This block holds a processor cooler's heat pipes together and presses them on the processor's lid.

- Six 6 mm round copper tubes lie in it side by side at 7.3 mm pitch, symmetrical about the middle. They are pressed flat over 28 mm of length, and must then be held without solder.
- Tubes and block are afterwards skimmed by 0.2 mm to one common contact face, the datum.
- A spring strap lies on top, 11 mm above the datum, held by two M3 x 5 screws 8 mm either side of the middle, along the tubes. The strap is 0.9 mm thick.
- The strap presses down with up to 220 N.
- Tubes run at about 75 °C.
- Yearly need: 100,000.

The tubes run straight through, so one section serves the whole length. That makes it an extrusion in 6063-T6, sawn to 32 mm, which leaves 2 mm beyond the flattened length at each end. The program draws the block as skimmed, 11 mm high. The extrusion must be 11.2 mm high, with ribs and mouths running 0.2 mm further down.

Each groove has a 6.05 mm mouth that lets the round tube in, and a 6.4 mm belly above it. Pressed flat, the tube swells into the belly and the ribs grip it. At 7.3 mm pitch the ribs are 1.25 mm wide at the mouth but only 0.9 mm at the belly, which is thin for an extrusion die. The width of 48 mm leaves 2.5 mm outside the last grooves.

The two M3 holes are tapped 4.8 mm deep. The screws reach 4.1 mm into them, and about 2 mm of metal remains between each hole and the grooves. The strap pushes the block down, so the threads don't carry the clamp load. They do hold down the strap's middle, which tends to bow up when its ends are loaded.

The part in CadQuery (millimetres):

```python
"""Base."""

import cadquery as cq

BASE_W, BASE_L, BASE_H = 48, 32, 11
GROOVE_PITCH, GROOVE_Z, MOUTH_W, BELLY_D = 7.3, 1.5, 6.05, 6.4
CLIP_SCREW_D = 3
CLIP_SCREW_Y = 8
TAP_DEPTH = 4.8


def grooves():
    """The round tube passes the groove's mouth; pressed flat, it swells into the belly and the ribs grip it."""
    bellies = (
        cq.Workplane("XZ", origin=(0, 0, GROOVE_Z))
        .rarray(GROOVE_PITCH, 1, 6, 1)
        .circle(BELLY_D / 2)
        .extrude(BASE_L, both=True)
    )
    mouths = (
        cq.Workplane("XZ")
        .rarray(GROOVE_PITCH, 1, 6, 1)
        .rect(MOUTH_W, 2 * GROOVE_Z)
        .extrude(BASE_L, both=True)
    )
    return bellies.union(mouths)


base = (
    cq.Workplane("XY")
    .box(BASE_W, BASE_L, BASE_H, centered=(True, True, False))
    .edges("|Y")
    .fillet(0.5)
    .cut(grooves())
)
base = (
    base.copyWorkplane(cq.Workplane("XY", origin=(0, 0, BASE_H)))
    .pushPoints([(0, -CLIP_SCREW_Y), (0, CLIP_SCREW_Y)])
    .hole(CLIP_SCREW_D, TAP_DEPTH)
)

result = base
```
